Design the ring that holds the front glass of an underwater lamp, two lamps a vehicle, 200 rings a year.

Measure from the glass's outer face, positive toward the lamp:

- the glass is 56 mm across and 10 mm thick; a 46 mm beam must pass
- the lamp's head has a male thread M60 x 1 from 11 to 17 mm, then a 64 mm shoulder at 19.5 mm
- an O-ring and a flat gasket behind the glass must be squeezed until the glass is seated, before the ring meets that shoulder
- the shell leaves 74 mm of diameter above and inboard of the ring; below and outboard the ring is open to the hand

At 350 m the sea presses the glass on to its seat, so the ring only works near the surface, against the springy seals. It does take knocks from decks and quays, and wet hands should be able to turn it.

The sea does the holding at depth, so the lip over the glass can be thin: 2 mm, with a 47 mm mouth that clears the beam. It still stands proud of the glass and meets a quay first.

The ring is 65 mm across and 21 mm long. Inside, it has a 56.3 mm bore for the glass, a short relief, and the M60 x 1 thread, all of whose 6 mm on the head engages. Its end stops 0.5 mm short of the shoulder with the glass seated, so the thread always squeezes the seals first. The thinnest wall, at the relief, is 2.3 mm.

Twelve shallow flutes, 0.7 mm deep, give wet fingers a hold. They start beyond the relief, where 3.6 mm of wall remains under them.

It is turned from 6061-T6 tube, which wastes less than bar with a mouth this wide. The flutes are milled, and hard anodising protects it from salt and scratches.

CAD program (build123d, mm):

```python
"""Lamp bezel. z points forward, away from the lamp; the glass's outer face, the brief's datum, lies at z = 12.5."""

import math
from build123d import *

LAMP_D = 65
LAMP_THREAD = 60
LAMP_FACE = 14.5
LAMP_BEZEL_END = -6.5
LAMP_MOUTH = 47
LAMP_GLASS = (56, 10)
LAMP_GLASS_Z = 2.5
FLUTE_Z = 5.5


def sin(degrees):
    return math.sin(math.radians(degrees))


def cos(degrees):
    return math.cos(math.radians(degrees))


def tan(degrees):
    return math.tan(math.radians(degrees))


def polar(radius, degrees):
    return radius * cos(degrees), radius * sin(degrees)


def outline(corners):
    """A face through corners (u, v). A third number rounds that corner, or chamfers it if negative."""
    points, runs = [Vector(c[0], c[1]) for c in corners], []
    for k, (corner, here) in enumerate(zip(corners, points)):
        back, on = (points[k - 1] - here).normalized(), (points[(k + 1) % len(points)] - here).normalized()
        size, half = corner[2] if len(corner) > 2 else 0, back.get_angle(on) / 2
        cut = size / tan(half) if size > 0 else -size
        crown = here + (back + on).normalized() * (size / sin(half) - size) if size > 0 else None
        runs.append((here + back * cut, crown, here + on * cut))
    edges = []
    for (start, crown, end), following in zip(runs, runs[1:] + runs[:1]):
        if start != end:
            edges.append(Edge.make_three_point_arc(start, crown, end) if crown else Edge.make_line(start, end))
        if end != following[0]:
            edges.append(Edge.make_line(end, following[0]))
    face = Face(Wire(edges))
    return face if face.normal_at().Z > 0 else -face


def turn(corners, mode=Mode.ADD):
    """Revolves a half section of (diameter, z) corners about z."""
    revolve(Plane.XZ * outline([(c[0] / 2, *c[1:]) for c in corners]), Axis.Z, mode=mode)


def rod(diameter, start, end, mode=Mode.ADD):
    """A cylinder along z at each active location."""
    add(Solid.make_cylinder(diameter / 2, abs(end - start), Plane.XY.offset(min(start, end))), mode=mode)


BEZEL_THREAD = (1.5, -4.5)

glass, top = LAMP_GLASS[0] + 0.3, LAMP_GLASS_Z + LAMP_GLASS[1]
with BuildPart() as part:
    turn([(LAMP_MOUTH, top), (LAMP_MOUTH, LAMP_FACE, -1.2), (LAMP_D, LAMP_FACE, -1), (LAMP_D, LAMP_BEZEL_END, -0.5), (LAMP_THREAD, LAMP_BEZEL_END), (LAMP_THREAD, BEZEL_THREAD[0] + 0.7),
          (LAMP_THREAD + 0.4, BEZEL_THREAD[0] + 0.7), (LAMP_THREAD + 0.4, FLUTE_Z - 1), (glass, FLUTE_Z - 1), (glass, top)])
    with Locations(*(polar(LAMP_D / 2 + 9.3, angle) for angle in range(15, 360, 30))):
        rod(20, FLUTE_Z, LAMP_FACE, Mode.SUBTRACT)

result = part.part
```
